- Holds a glass encoder disc on the rear end of a motor shaft.
- Datum: the shaft's shoulder, against which the part stops; positive towards the shaft's end.
- Shaft stub: 4.99 mm diameter, 8 mm long, with a flat 0.5 mm deep from 2.5 to 8.
- Disc: 25.4 mm diameter, 0.5 mm thick, bore 8.04 mm. Its far face must lie at 1.6 mm, square to the axis, because an optical reader looks at the near face across a gap of 0.35 mm.
- The reader's body reaches to 7.15 mm from the axis.
- Speed 3,000 rpm, both ways, up to about 100 °C.
- It must come off again for service.
- 20,000 a year.

The disc's wobble goes straight into a 0.35 mm gap, so bore, spigot and shoulder are cut in one chucking. Brass C360 turns cleanly and takes a small thread well.

The spigot is 8 mm across for the disc's 8.04 mm bore, and 1.6 mm long. Its end meets the shaft's shoulder, so the disc, bonded against the hub's own shoulder, lands at the right height without a gauge.

The body is 12.5 mm across, which stays 0.9 mm clear of the reader and gives the set screw 3.75 mm of wall. It is 5.4 mm long.

One M3 hole is tapped from the side, 2.7 mm behind the disc's shoulder, or 4.3 mm from the datum. The screw lands within the shaft's flat, so it leaves no burr on the round stub and the hub can be pulled off. The 5 mm bore leaves only 0.01 mm of play.

CAD program (CadQuery, mm):

```python
"""Disc hub. The shoulder that carries the disc is z = 0."""

import cadquery as cq

LEAD_IN = 0.3
HUB_D, HUB_L, HUB_BORE = 12.5, 5.4, 5
HUB_SPIGOT_D, HUB_SPIGOT_L = 8, 1.6
SET_SCREW_AT = 2.7

hub = (
    cq.Workplane("XY")
    .circle(HUB_D / 2)
    .extrude(HUB_L)
    .faces("<Z")
    .workplane()
    .circle(HUB_SPIGOT_D / 2)
    .extrude(HUB_SPIGOT_L)
    .faces(">Z")
    .workplane()
    .hole(HUB_BORE)
    .faces("<Z or >Z")
    .edges()
    .chamfer(LEAD_IN)
)
set_screw = cq.Workplane("XZ").center(0, SET_SCREW_AT).circle(3 / 2).extrude(-HUB_D)

result = hub.cut(set_screw)
```
